We need the stub shaft on which the far end of a tilting cradle turns. All lengths are from the cradle's end face.
- Cradle: cast iron, with a blind bore of 45 mm, 38 deep. The trunnion must stay fast in it without play.
- Ball bearing: 40 mm bore, 15 wide, its inner face at 39 mm. The inner ring turns with the trunnion and must not creep.
- Lip seal for a 45 mm shaft, between 17 and 25 mm.
- A cover closes the space at 61 mm.
- Load: 5.1 kN across the shaft at the bearing's middle, 46.5 mm out, with the table under its full 10,800 N.
- Motion: slow swings through 144 degrees.
- Coolant and chips reach the seal's outer side.
- Yearly need: 300.

The trunnion is a short cantilever that also serves as a seal's running surface. At the cradle's face it sees 5,100 × 46.5 = 237,000 Nmm. On 45 mm diameter that is 26.5 MPa, so stiffness and the seal set the size more than strength does.

I turn it from 42CrMo4, harden it to 45 HRC for the seal's lip and grind it. The body is 45.06 mm, a 0.06 mm press fit in the cradle's bore, so it needs no screw or key. The same diameter runs on through the seal to a shoulder at 39 mm, where the bearing stops. The journal beyond is 40.011 mm, a light press for the inner ring, and ends 2 mm past the bearing, well short of the cover.

An 8 mm hole runs right through. Without it, the trunnion would trap air in the blind bore as it is pressed in. A 1.5 mm chamfer starts it straight.

CAD program (OpenSCAD, mm):

```openscad
// Trunnion.

$fn = 96;

TABLE_Y = 290;
K5 = 0.011;
LEFT = -135;
BACK = -86;
FAR_SEAL = [45, 60, 8];
FLANGE_Z = [74, 88];
CASE_FACE = -LEFT;
CRADLE_Y = [FLANGE_Z[1] - BACK, TABLE_Y + CASE_FACE];
TRUNNION_D = FAR_SEAL[0];
TRUNNION_IN = 38;
FAR_BEARING = [40, 68, 15];
FAR_BEARING_Z = 22;
TRUNNION_FIT = 0.06;
TRUNNION_VENT = 8;
SUPPORT_Y = 442;

d = TRUNNION_D + TRUNNION_FIT;
journal = FAR_BEARING[0] + K5;
shoulder = SUPPORT_Y + FAR_BEARING_Z - CRADLE_Y[1];
end = shoulder + FAR_BEARING[2] + 2;

in_chamfer = 1.5;
shoulder_chamfer = 0.5;
end_chamfer = 1;
eps = 0.01;

// Half section of the turned piece: x is the radius, y is the height.
module section() {
    polygon([
        [0, -TRUNNION_IN],
        [d / 2 - in_chamfer, -TRUNNION_IN],
        [d / 2, -TRUNNION_IN + in_chamfer],
        [d / 2, shoulder - shoulder_chamfer],
        [d / 2 - shoulder_chamfer, shoulder],
        [journal / 2, shoulder],
        [journal / 2, end - end_chamfer],
        [journal / 2 - end_chamfer, end],
        [0, end]
    ]);
}

module trunnion() {
    difference() {
        rotate_extrude() section();
        translate([0, 0, -TRUNNION_IN - eps])
            cylinder(h = TRUNNION_IN + end + 2 * eps, d = TRUNNION_VENT);
    }
}

trunnion();
```
